The core of a flat knee motor carries everything that must share one axis. Datum: the supporting link's face; z into the motor.
- Roller bearing: 55 mm outside, z = -2 to 8. The link clamps it, so the case must stop short of the link.
- Ring gear: 50 mm, z = 8.2 to 23, bonded; two 3 mm pins at 0 and 180°, z = 21.3, take 14.5 N m.
- Ball bearing: 13 x 5 mm, from z = 23.
- Stator: bore 54 mm, yoke 59 mm outside, z = 10.5 to 22.5, bonded; its heat leaves through the case. The winding round the yoke reaches down to z = 8.
- Rotor: its disc's underside is at z = 26.3; its dome is 19 mm inside, with its roof at z = 29.4.
- Link: eight M3 screws on a 74 mm circle from 22.5°, 3 mm dowel at 180°.
- Motor can: bore 80, outside 86, rim at z = 1.5; M2.5 screws at z = 4.4, at 45, 135, 225 and 305°.
- Motor leads pass at 0°, in a lane 10 mm wide, through a notch in the can's rim that reaches up to z = 9.5.
- 40 a year.

Gears and bearings run well only if their seats are concentric. So the seats for roller bearing, ring gear and ball bearing are all bored in one chucking, stepping down from 55 to 50 to 13 mm.

The stator sits on the outside of the same tube. Between its 53.95 mm seat and the ring's bore the wall is 2 mm, which keeps the motor flat and gives the heat a short way out. That speaks for aluminium; 6061 turns and anodises well.

The flange, 6.8 mm thick, takes the link's screws from below and the can's from the side. Its face starts at z = 0.2, so the link bears on the bearing's ring and not on the case. A spigot of 79.95 mm centres the can.

The pins' two holes go radially through the tube wall. At 0° a pocket, 10 mm wide with its floor at z = 3, lets the leads dip under the can's wall. Flange holes and pocket are milled, and the radial holes drilled in a jig.

The model, in build123d:

```python
"""Gear case."""

import math
from build123d import *

LEAD_IN = 0.3
SLIP = 0.05
RETAIN = 0.02
CLAMP_GAP = 0.2  # left between two pieces that clamp a bearing's ring, so that the ring takes the screws' force
PITCH = {2: 0.4, 2.5: 0.45, 3: 0.5, 4: 0.7, 5: 0.8, 6: 1}
DOWEL_SEAT = 2.98
DRIVE_D = 86
LIP_H = 1.5
CAN_SCREW_Z = 4.4
KEYED = (45, 135, 225, 305)  # the can's screws: one is out of step, so that the can fits one way only
RING_D = 50
RING_PIN = 3
RING_PIN_Z = 21.3
ROLLER = (30, 55, 10)
ROLLER_Z = -2
MAIN, MAIN_Z = (6, 13, 5), 23  # 686
STATOR_ID = 54
STACK_Z = 10.5
STATOR_SEAT = STATOR_ID - SLIP
YOKE_D = 59
CAN_ID, FLANGE_H, WEB_TOP, BOSS_D, BOSS_TOP = 80, 7, 25, 17, 28.8
MOUNT_R, MOUNT_SCREWS, MOUNT_DOWEL_ANGLE, MOUNT_DOWEL_FLOOR = 37, 8, 180, 5
PHASE_WAY_W = 10
PHASE_WAY_R = 3.25
PHASE_POCKET_X = 30
PHASE_POCKET_Z = 3


def polar(radius, angle):
    return radius * math.cos(math.radians(angle)), radius * math.sin(math.radians(angle))


def broken(profile):
    """A lathe profile of (diameter, z) or (diameter, z, chamfer) as plain (radius, z) points."""
    plain, out = [Vector(p[0] / 2, p[1]) for p in profile], []
    for k, p in enumerate(profile):
        sides = (plain[k - 1], plain[(k + 1) % len(plain)]) if len(p) > 2 else ()
        out += [plain[k] + (q - plain[k]).normalized() * p[2] for q in sides] or [plain[k]]
    return [(p.X, p.Y) for p in out]


def half_section(profile):
    with BuildSketch(Plane.XZ) as sketch:
        with BuildLine():
            Polyline(broken(profile), close=True)
        make_face()
    return sketch.sketch


ROLLER_TOP = ROLLER_Z + ROLLER[2]
MAIN_TOP = MAIN_Z + MAIN[2]
CASE_OUTSIDE = [(DRIVE_D, CLAMP_GAP, LEAD_IN), (DRIVE_D, LIP_H), (CAN_ID - SLIP, LIP_H), (CAN_ID - SLIP, FLANGE_H, 0.5), (YOKE_D - 0.5, FLANGE_H), (YOKE_D - 0.5, STACK_Z),
                (STATOR_SEAT, STACK_Z), (STATOR_SEAT, WEB_TOP, 0.5), (BOSS_D, WEB_TOP), (BOSS_D, BOSS_TOP, LEAD_IN)]
CASE_INSIDE = [(ROLLER[1], CLAMP_GAP, 0.5), (ROLLER[1], ROLLER_TOP), (RING_D, ROLLER_TOP, 0.5), (RING_D, MAIN_Z), (MAIN[1] + RETAIN, MAIN_Z, LEAD_IN), (MAIN[1] + RETAIN, MAIN_TOP), (MAIN[1] - 1.5, MAIN_TOP), (MAIN[1] - 1.5, BOSS_TOP)]
MOUNT_HOLES = [polar(MOUNT_R, (k + 0.5) * 360 / MOUNT_SCREWS) for k in range(MOUNT_SCREWS)]
MOUNT_DOWEL = polar(MOUNT_R, MOUNT_DOWEL_ANGLE)
RING_PIN_ANGLES = (0, 180)
CAN_THREAD = 5


def radial(angle, radius, z):
    """A place on a round face, with z pointing out of it."""
    return Rot(0, 0, angle) * Pos(radius, 0, z) * Rot(0, 90, 0)


def tapped(d, depth):
    """Profile of a blind tapped hole below z = 0: the thread, then the tap drill's run-out and point."""
    core, floor = d - PITCH[d], depth + 3 * PITCH[d]
    return [(0, 0), (d, 0), (d, -depth), (core, -depth), (core, -floor), (0, -floor - 0.3 * core)]


def tapped_hole(d, depth):
    with BuildPart(mode=Mode.PRIVATE) as hole:
        revolve(half_section(tapped(d, depth)), Axis.Z)
    return hole.part


def phase_pocket():
    with BuildSketch() as pocket:
        with Locations((PHASE_POCKET_X, 0)):
            RectangleRounded(DRIVE_D / 4, PHASE_WAY_W, PHASE_WAY_R, align=(Align.MIN, Align.CENTER))
    return pocket.sketch


with BuildPart() as case:
    revolve(half_section(CASE_OUTSIDE + CASE_INSIDE[::-1]), Axis.Z)
    for points, d, top in ((MOUNT_HOLES, 3, FLANGE_H), ([MOUNT_DOWEL], DOWEL_SEAT, MOUNT_DOWEL_FLOOR)):
        with Locations(points):
            Cylinder(d / 2, 2 * top, mode=Mode.SUBTRACT)
    hole = tapped_hole(2.5, CAN_THREAD)
    with Locations(*[radial(a, CAN_ID / 2, CAN_SCREW_Z) for a in KEYED]):
        add(hole, mode=Mode.SUBTRACT)
    with Locations(*[radial(a, RING_D / 2, RING_PIN_Z) for a in RING_PIN_ANGLES]):
        Cylinder(RING_PIN / 2, 6, mode=Mode.SUBTRACT)
    extrude(Pos(0, 0, PHASE_POCKET_Z) * phase_pocket(), FLANGE_H, mode=Mode.SUBTRACT)

result = case.part
```
